A drone's battery pack slides into its tail like a drawer. You have the lower half of the pack's case. Datum: the middle of the pack's front face at its underside, y aft, z up.

In the bay, side ribs stand 35.2 mm apart and the roof is at z = 24.1. The pack rests on rails at x = ±15. A sill at y = 84 has a notch in its middle, 2.4 mm wide and 1.5 mm deep, meant to admit the pack one way up. The tail may stick out to y = 95 for pulling.

Inside go two stacked cells, 31 x 70 x 9 mm and 37 g each, starting at y = 10.5, and an upright board, 31 x 20 x 1 mm, with its face at y = 6. Its sockets and charging lamp need openings centred at z = 11.9: 12.3 x 6.3 mm in the middle, 4 x 9 at x = 11.2, and 2 x 2 for the lamp at x = -11.2.

The upper half meets yours at z = 11.9. Its latch tongue, underside at z = 21.8, is pressed at y = 86.5 and must not dip more than 1.6 mm. Nobody may open the pack. 60,000 a year.

Since the pack must stay shut, the halves are welded, and PC-ABS welds well and survives drops. The tray is a moulded tub, 35 mm wide and 92 mm long with 1.2 mm walls. The inner half of its rim stands 0.6 mm higher as a step, which locates the lid and carries the weld. The weld is ultrasonic and needs an energy director, a pointed ridge that melts first. With a flat step the weld couldn't be relied on to keep the pack shut. So a ridge 0.35 mm high runs along the top of the step, 0.6 mm wide at its foot and 0.11 mm at its crest, with both flanks leaning in 35° from upright. As it melts, the lid sinks by those 0.35 mm until the halves meet at z = 11.9.

Posts at the four corners end in tongues that enter the lid by up to 1.5 mm. Double-sided tape holds the lower cell to the floor and the upper cell to the lower one. The rear pair stands 1 mm behind the cells but overlaps them by only 0.3 mm a side, too little to keep soft pouches from sliding back without the tape. Two slotted lugs hold the board upright, and the rim is notched for the lower half of each opening.

A cross-shaped post under the latch ends at z = 20.25. It stops the tongue after 1.55 mm, before it can press on the cells.

Underneath, a keel 1.2 mm wide and 1.2 mm deep passes the sill's notch. With the pack upside down it meets the roof instead. Two small ridges under the tapered tail give the fingers a grip.

The part in FreeCAD (millimetres):

```python
"""Battery tray. The brief's datum lies at y = -19, z = 14.3 here."""

import math

import FreeCAD as App
import Part
from FreeCAD import Vector

WALL = 1.2
RIB_DRAFT = 0.6
GAP = 0.3  # between mouldings that pass each other
FIT = 0.1  # a side, round a located piece
FLOOR_Z = 38.4  # roof of the battery bay
PACK_W, PACK_Z, PACK_TOP, PACK_WALL = 35.0, 14.3, FLOOR_Z - GAP, 1.2
PACK_FRONT, PACK_END, PACK_TAIL_W = -19.0, 73.0, 18.0
PACK_SEAM = (PACK_Z + PACK_TOP) / 2
CELL, CELL_Y = (31, 70, 9), 26.5  # the cells may swell by 9 % under the pressed latch
TONGUE_H = 1.5
STEP_JOINT = 0.6
DIRECTOR = (0.35, 35)  # height and flank angle of the weld's energy director, which melts as the lid sinks onto the rim
PACK_BOARD, PACK_BOARD_Y = (31, 20, 1.0), -13.0
BLADE_PLUG = (12, 6)
USB_X, USB_WINDOW, CHARGE_WINDOW = 11.2, (4, 9), (2, 2)  # USB Micro-B socket, and the lamp opposite; the pack is charged out of the aircraft
LATCH_T = 2.0
LATCH_STOP_Y, LATCH_DIP = 67.5, 1.55  # a post under the thumb pad keeps the tongue off the cells
KEEL_H, KEEL_SPAN = 1.2, (-16.5, 10)  # passes a notch in the sill, so the pack enters one way up only


def both(half):
    """A whole outline from its left half."""
    return [*half, *[(-x, y) for x, y in reversed(half)]]


def shape(points, z, r=0.0, inset=0.0):
    """A flat convex outline through (x, y), counterclockwise at height z, with corner radius r, drawn in by inset."""
    corners = [Vector(x, y, z) for x, y in points]
    radius = r - inset if r else 0
    arcs, ends = [], []
    for before, corner, after in zip(corners[-1:] + corners, corners, corners[1:] + corners[:1]):
        u, v = (corner - before).normalize(), (after - corner).normalize()
        turn = math.atan2(u.cross(v).z, u.dot(v))
        inward = (v - u).normalize()
        tip = corner + inward * (inset / math.cos(turn / 2))
        reach = radius * math.tan(turn / 2)
        start, end = tip - u * reach, tip + v * reach
        middle = tip + inward * (radius / math.cos(turn / 2) - radius)
        ends.append((start, end))
        arcs.append([Part.Arc(start, middle, end).toShape()] if radius else [])
    edges = []
    for arc, a, b in zip(arcs, ends, ends[1:] + ends[:1]):
        edges += [*arc, Part.LineSegment(a[1], b[0]).toShape()]
    return Part.Wire(edges)


def oblong(w, h, at=(0, 0)):
    x, y = at
    return [(x - w / 2, y - h / 2), (x + w / 2, y - h / 2), (x + w / 2, y + h / 2), (x - w / 2, y + h / 2)]


def prism(points, z0, z1, draft=0.0, r=0.0, inset=0.0):
    """The outline at z0, drawn to z1 and narrowing by the draft."""
    narrowing = abs(z1 - z0) * math.tan(math.radians(draft))
    return Part.makeLoft([shape(points, z0, r, inset), shape(points, z1, r, inset + narrowing)], True, True)


def block(x0, x1, y0, y1, z0, z1):
    return Part.makeBox(x1 - x0, y1 - y0, z1 - z0, Vector(x0, y0, z0))


def across(points, x0, x1):
    """A side view (y, z), drawn through from x0 to x1."""
    corners = [Vector(x0, y, z) for y, z in points]
    return Part.Face(Part.makePolygon(corners + corners[:1])).extrude(Vector(x1 - x0, 0, 0))


def pair(solid):
    """A feature of the left side and its mirror image."""
    return [solid, solid.mirror(Vector(0, 0, 0), Vector(1, 0, 0))]


def pack_prism(z0, z1, draft, inset=0.0):
    outline = both([(PACK_W / 2, PACK_FRONT), (PACK_W / 2, PACK_END - 4), (PACK_TAIL_W / 2, PACK_END)])
    return prism(outline, z0, z1, draft, 2.2, inset)


def pack_skin(end, inset=0.0):
    """One half of the pack, from its seam to the level end."""
    skin = pack_prism(PACK_SEAM, end + math.copysign(inset, PACK_SEAM - end), RIB_DRAFT, inset)
    if not inset:
        skin = skin.makeFillet(1.2, [e for e in skin.Edges if abs(e.CenterOfMass.z - end) < 0.01])
    return skin


def pack_windows():
    return [block(x - w / 2, x + w / 2, PACK_FRONT - 1, PACK_FRONT + PACK_WALL + 0.3, PACK_SEAM - h / 2, PACK_SEAM + h / 2)
            for x, (w, h) in ((0, (BLADE_PLUG[0] + 0.3, BLADE_PLUG[1] + 0.3)), (USB_X, USB_WINDOW), (-USB_X, CHARGE_WINDOW))]


def pack_half():
    floor, slot_y = PACK_Z + PACK_WALL, PACK_BOARD_Y + PACK_BOARD[2] / 2
    half = pack_skin(PACK_Z).cut([pack_skin(PACK_Z, PACK_WALL), *pack_windows()])
    # slotted lugs for the board
    lugs = [block(x - 0.6, x + 0.6, slot_y - 1.6, slot_y + 1.6, floor - 0.3, floor + 2) for x in (-8, 8)]
    board = block(-PACK_BOARD[0] / 2, PACK_BOARD[0] / 2, PACK_BOARD_Y - FIT, PACK_BOARD_Y + PACK_BOARD[2] + FIT, PACK_SEAM - PACK_BOARD[1] / 2, PACK_SEAM + PACK_BOARD[1] / 2)
    return half.multiFuse(lugs).cut(board)


def pack_step(z0, z1, lean=0.0):
    """The inner half of the tray's wall, between these heights over the seam."""
    z0, z1 = PACK_SEAM + z0, PACK_SEAM + z1
    return pack_prism(z0, z1, lean, PACK_WALL / 2).cut([pack_prism(z0, z1, -lean, PACK_WALL), *pack_windows()])


room = pack_skin(PACK_Z, PACK_WALL / 2).fuse(pack_skin(PACK_TOP, PACK_WALL + FIT))

features = [pack_step(0, STEP_JOINT), pack_step(STEP_JOINT, STEP_JOINT + DIRECTOR[0], DIRECTOR[1])]
for y in (PACK_END - 5.4, PACK_END - 3.2):  # finger grip under the end
    features.append(across([(y - 0.7, PACK_Z + 0.1), (y - 0.4, PACK_Z - 0.6), (y + 0.4, PACK_Z - 0.6), (y + 0.7, PACK_Z + 0.1)], 2 - PACK_TAIL_W / 2, PACK_TAIL_W / 2 - 2))
for y, long in ((PACK_FRONT, 6.8), (CELL_Y + CELL[1] / 2 + 2, 2)):  # posts whose tongues enter the lid; the rear ones stand just behind the cells, which tape holds
    features += pair(prism(oblong(4.6, long, at=(PACK_W / 2, y)), PACK_SEAM + TONGUE_H, PACK_Z, -RIB_DRAFT).common(room))
for size in ((4, WALL), (WALL, 4)):
    features.append(prism(oblong(*size, at=(0, LATCH_STOP_Y)), PACK_TOP - LATCH_T - LATCH_DIP, PACK_Z + PACK_WALL / 2, -RIB_DRAFT))
features.append(block(-WALL / 2, WALL / 2, *KEEL_SPAN, PACK_Z - KEEL_H, PACK_Z))

tray = pack_half().multiFuse(features).removeSplitter()

result = tray
Part.show(result)
```
